Between the range spring and the thin metal diaphragm of our gas regulator we need a part that spreads the spring's force and limits the diaphragm's travel.

Take the diaphragm's upper face at rest as zero. The foil is flat to 31.5 mm diameter and arches upwards outside that. Round the part stands a clamp ring with a 35.3 mm bore, its top at 3.32 mm. Above that ring the bonnet has a 40 mm recess with its ceiling at 6.82 mm, and a 27 mm bore continues upwards. The spring, 23.5 mm outside and of 4.5 mm wire, stands at 6.32 mm and must stay central.

Allow 0.8 mm of travel down and 0.5 mm up, with firm stops. The spring pushes with up to 890 N. If the valve leaks, 17.2 bar on about 1,160 mm² pushes back up with 2 kN.

The place is dry, at −26 to 74 °C. We make 1,000 regulators a year, with one in each.

One flange can give both stops, because it is trapped between the clamp ring and the bonnet. Its underside lies at 3.32 + 0.8 = 4.12 mm and its top at 6.82 − 0.5 = 6.32 mm. That makes it 2.2 mm thick, and the top is also the spring's seat.

The flange is 39 mm across, to overlap the ring's 35.3 mm bore and still clear the 40 mm recess. On the lower stop its root shears over π × 35 × 2.2 = 242 mm², so 890 N gives 3.7 MPa. Upwards, the 2 kN goes straight into the bonnet's ceiling round the 27 mm bore.

The lower disc is 35 mm, guided by the ring with 0.15 mm all round. Its edge has a 1.8 mm radius, so the foil rolls over it without a crease.

A 14 mm spigot, 4 mm high, centres the spring in its 14.5 mm inside.

No gas arrives here, so the plate is turned from free-cutting 303 and passivated.

CAD program (OpenSCAD, mm):

```openscad
// Diaphragm plate.

$fn = 96;

LEDGE_Z = 44;
STROKE = 0.8;
DIAPHRAGM_T = 0.18;
DIAPHRAGM_RISE = 0.5;
BONNET_Z = 48;
PLATE_D = 35;
PLATE_FLANGE = 39;
SPRING_Z = 51;
SPRING_SPIGOT = 14;
CLAMP_Z = LEDGE_Z + DIAPHRAGM_T;
PLATE_Z = CLAMP_Z + DIAPHRAGM_RISE;

PLATE_FILLET = 1.8;
FLANGE_CHAMFER = 0.3;
SPIGOT_CHAMFER = 0.8;
SPIGOT_H = 4;

stop = BONNET_Z + STROKE - PLATE_Z;
top = SPRING_Z - PLATE_Z;

module plate() {  // its flange ends the stroke both ways
    rotate_extrude()
        polygon(concat(
            [[0, 0]],
            [for (a = [-90 : 3.75 : 0])
                [PLATE_D / 2 - PLATE_FILLET + PLATE_FILLET * cos(a),
                 PLATE_FILLET + PLATE_FILLET * sin(a)]],
            [
                [PLATE_D / 2, stop],
                [PLATE_FLANGE / 2, stop],
                [PLATE_FLANGE / 2, top - FLANGE_CHAMFER],
                [PLATE_FLANGE / 2 - FLANGE_CHAMFER, top],
                [SPRING_SPIGOT / 2, top],
                [SPRING_SPIGOT / 2, top + SPIGOT_H - SPIGOT_CHAMFER],
                [SPRING_SPIGOT / 2 - SPIGOT_CHAMFER, top + SPIGOT_H],
                [0, top + SPIGOT_H]
            ]
        ));
}

plate();
```
